- Shields the upper gas bottle of a robot's counterbalance from falling straps, scrapes and trailing hoses.
- Datum: the pivot at the cylinder's rear end, mm forward and up.
- The guard stands on the pivot's eye: a flat at height 74, 40 mm wide, from 30 forward to 20 behind, with an M8 thread 4 behind, 18 deep.
- The bottle is 170 mm across, its axis at height 140. It runs from 53 to 500 forward, and its shoulders are rounded to a radius of 60.
- From its rear end a gas valve, 32 mm across, sticks out backward by 66 mm and must stay within reach.
- The guard goes on last, from behind, and comes off without touching the bottle.
- It swings with the cylinder. Dusty hall, no fixed load.
- 800 a year.

The only place to stand is behind the bottle, so the guard is a strip that rises from the eye and turns forward over the top. One laser-cut strip of mild steel, 4 mm thick and 60 wide, needs two bends and one M8 screw.

The 50 mm foot fills the eye's flat. The upright stands 30 mm forward, between the bottle's end and the valve's tip, so it has a 34 mm hole that slides over the valve and leaves it in reach. The upper bend has a wide radius of 66 mm, on which straps slide off.

The top runs forward to 470 mm, with its underside at 232, 7 mm above the bottle. Its own weight takes up about half that gap, and a light push or jolt lays it on the bottle's steel shell, which then backs it. So it wards off scrapes, but it is no step or handle. It is zinc-plated.

CAD program (CadQuery, mm):

```python
"""Accumulator guard. The origin is the pivot; x runs backward, so that places forward of it are negative, and z runs up."""

import cadquery as cq

CLEAR = {8: 9}  # ISO 273 medium

EYE_HALF = 74
BOTTLE_Z = 140
GUARD_GAUGE, GUARD_WIDTH = 4, 60
GUARD_TOP = BOTTLE_Z + 92
FOOT_BEND, TOP_BEND = 2 * GUARD_GAUGE, 66  # foot: inside radius; top: radius on the underside
FOOT_OUTER, TOP_OUTER = FOOT_BEND + GUARD_GAUGE, TOP_BEND + GUARD_GAUGE

# Section of the bent sheet
guard = (
    cq.Workplane("XZ")
    .moveTo(-470, GUARD_TOP)
    .lineTo(-30 - TOP_BEND, GUARD_TOP)
    .tangentArcPoint((TOP_BEND, -TOP_BEND))
    .lineTo(-30, EYE_HALF + FOOT_OUTER)
    .tangentArcPoint((FOOT_OUTER, -FOOT_OUTER))
    .lineTo(20, EYE_HALF)
    .lineTo(20, EYE_HALF + GUARD_GAUGE)
    .lineTo(-30 + FOOT_OUTER, EYE_HALF + GUARD_GAUGE)
    .tangentArcPoint((-FOOT_BEND, FOOT_BEND))
    .lineTo(-30 + GUARD_GAUGE, GUARD_TOP - TOP_BEND)
    .tangentArcPoint((-TOP_OUTER, TOP_OUTER))
    .lineTo(-470, GUARD_TOP + GUARD_GAUGE)
    .close()
    .extrude(GUARD_WIDTH / 2, both=True)
)

# Opening in the upright
guard = guard.cut(cq.Workplane("YZ", origin=(-40, 0, BOTTLE_Z)).circle(34 / 2).extrude(20))

# Bolt hole in the foot
guard = guard.cut(cq.Workplane("XY", origin=(4, 0, EYE_HALF - 1)).circle(CLEAR[8] / 2).extrude(GUARD_GAUGE + 2))

result = guard
```
